Please design the support that holds a robot's cable harness up where it leaves the turret for the shoulder.

Measure from the midpoint between two M6 threads, 24 mm apart, in a flat pad on the turret. The pad is 62 mm wide along the thread line and reaches 24 mm forward of it and 10 mm behind.

The harness, 21 mm thick, rises vertically 40.5 mm forward of the thread line and needs a hold about 190 mm up. It then turns forward into a fabric sleeve, 64 mm across, whose centreline runs level 262 mm above the pad. The sleeve's mouth begins 92 mm forward of the threads and must be tied there.

A motor stands on one side: stay within 40 mm either side of the midpoint. On the other side, from 15 mm off the midpoint outward and 60 to 120 mm up, a boss on the turret reaches 24 mm forward of the thread line. The harness's gland begins 31 mm forward of that line and stands 25 mm high. The harness flexes with every shoulder move, so no sharp edge may touch it. Allow for a 100 N pull on the sleeve. Oil mist is normal. We need 600 a year.

One strip does the whole job: a foot on the pad, an upright behind the harness, and an arm over the sleeve. It is laser cut from 5 mm mild steel and bent twice, in opposite directions, then tumbled so that the cable and ties meet no sharp edge, and painted.

The upright stands 25 to 30 mm forward of the threads, 1 mm clear of the boss behind it and of the gland in front. A lean of half a degree uses that up at the boss, so try the first posts on a turret before the batch is bent.

The strip is 66 mm wide, just over the sleeve's 64 mm, so a tie round both holds the sleeve's mouth open under the arm. On a smooth arm, though, only friction keeps the tie from sliding off the end. At a friction of 0.2 on the arm's two faces, a 100 N pull needs 100 / (2 × 2 × 0.2) = 125 N in the tie, which would crush the open mouth. So each edge of the arm has a notch 6 mm wide and 2 mm deep, centred 66 mm forward of the upright, and the tie is threaded through the sleeve's hem and laid over the arm in the notches. The 3 mm of steel in front of each notch takes half the pull, 50 N. Between the notches the arm is 62 mm wide, 1 mm a side less than the sleeve, so the mouth stays open. The arm's underside is 294 mm up, which is the sleeve's top: 262 + 32. It reaches 72 mm forward of the upright, past the mouth.

Two 6 mm holes, 24 mm apart and 190 mm up, pass a tie round the 21 mm harness.

A 100 N pull at 262 mm gives 26 N m at the foot. The section modulus is 66 × 5² / 6 = 275 mm³, so the stress is 95 MPa, well under the steel's 235 MPa yield.

CAD program (CadQuery, mm):

```python
"""Harness post. The midpoint between the two threads lies at x = 30, y = 0, z = 0, under the foot; forward is -x."""

import cadquery as cq

STOCK = 3  # on the machined faces of castings
CLEAR = {2: 2.4, 2.5: 2.9, 3: 3.4, 4: 4.5, 5: 5.5, 6: 6.6, 8: 9, 10: 11, 12: 13.5, 16: 20}
DECK_Z = 408
POST_W, POST_TOP, POST_FOOT, POST_ARM = 66, 720, 40, 72
POST_PAD = 10  # the cast pad under the post's foot
BRACKET_T, BRACKET_SCREW, BRACKET_EDGE = 5, 6, 10

POST_SEAT = DECK_Z + STOCK + POST_PAD
TIE_HOLE, POST_TIE_Z = 6, 190
POST_SPAN = 24  # between the foot's screws
SLEEVE_NOTCH = 66, 6, 2  # keeps the sleeve's tie from sliding off the arm

# A strip bent up from its foot: x = 0 is the upright's outer face, and the foot lies toward +x.
t, h = BRACKET_T, POST_TOP - POST_SEAT
strip = (
    cq.Workplane("XZ")
    .moveTo(POST_FOOT, t)
    .lineTo(2 * t, t)
    .tangentArcPoint((t, 2 * t), relative=False)
    .lineTo(t, h - 2 * t)
    .tangentArcPoint((-t, h), relative=False)
    .lineTo(-POST_ARM, h)
    .lineTo(-POST_ARM, h - t)
    .lineTo(-t, h - t)
    .tangentArcPoint((0, h - 2 * t), relative=False)
    .lineTo(0, 2 * t)
    .tangentArcPoint((2 * t, 0), relative=False)
    .lineTo(POST_FOOT, 0)
    .close()
    .extrude(POST_W / 2, both=True)
)

screw_holes = (
    cq.Workplane("XY")
    .pushPoints([(POST_FOOT - BRACKET_EDGE, side * POST_SPAN / 2) for side in (-1, 1)])
    .circle(CLEAR[BRACKET_SCREW] / 2)
    .extrude(t)
)

tie_holes = (
    cq.Workplane("YZ")
    .pushPoints([(side * POST_SPAN / 2, POST_TIE_Z) for side in (-1, 1)])
    .circle(TIE_HOLE / 2)
    .extrude(t)
)

# in both edges of the arm: its middle from the upright, width, depth
out, width, depth = SLEEVE_NOTCH
notches = (
    cq.Workplane("XY")
    .workplane(offset=h - t)
    .pushPoints([(-out, side * POST_W / 2) for side in (-1, 1)])
    .rect(width, 2 * depth)
    .extrude(t)
)

result = strip.cut(screw_holes).cut(tie_holes).cut(notches)
```
